Two fittings with a 2-inch taper pipe thread, a drain valve and a level gauge, screw into the side of an oil-filled transformer tank and need a threaded port each. The wall is 15 mm steel plate, bored 61.6 mm at both places, and the port sits on its outer face. The fittings screw in 15 mm deep and must seal on the thread against natural ester. The drain, 185 mm above the pad, sees the most pressure: 69 kPa of gas and 17 kPa of fluid. As the unit stands outdoors and we build 150 a year, 300 ports are needed.

A 15 mm wall could just hold the thread, but cutting a pipe thread in a large tank wall is awkward, and a spoiled one would spoil the wall. A separate ring is threaded on the lathe and then welded on.

I turn it from S235 hollow bar, so little has to be bored away, and cut an Rp 2 thread, the parallel partner of the fittings' taper thread.

It is 25 mm long. The fitting enters 15 mm, and the other 10 mm are thread in reserve, should it go deeper before the taper bites.

The outside is 76 mm, which leaves 8 mm of steel round the 59.6 mm thread. Pressure doesn't ask for that: 0.086 × 2790 mm² is only 240 N. The steel keeps the fillet weld at the foot away from the thread.

The model, in OpenSCAD:

```openscad
// Large boss.

$fn = 192;

r_2 = 59.614;
boss_d = 76;
boss_h = 25;
eps = 0.01;

// A disc, ring or tube on z = 0.
module ring(bore, outside, high) {
    difference() {
        cylinder(d = outside, h = high);
        translate([0, 0, -eps])
            cylinder(d = bore, h = high + 2 * eps);
    }
}

ring(r_2, boss_d, boss_h);  // half coupling, ISO 7-1 Rp
```
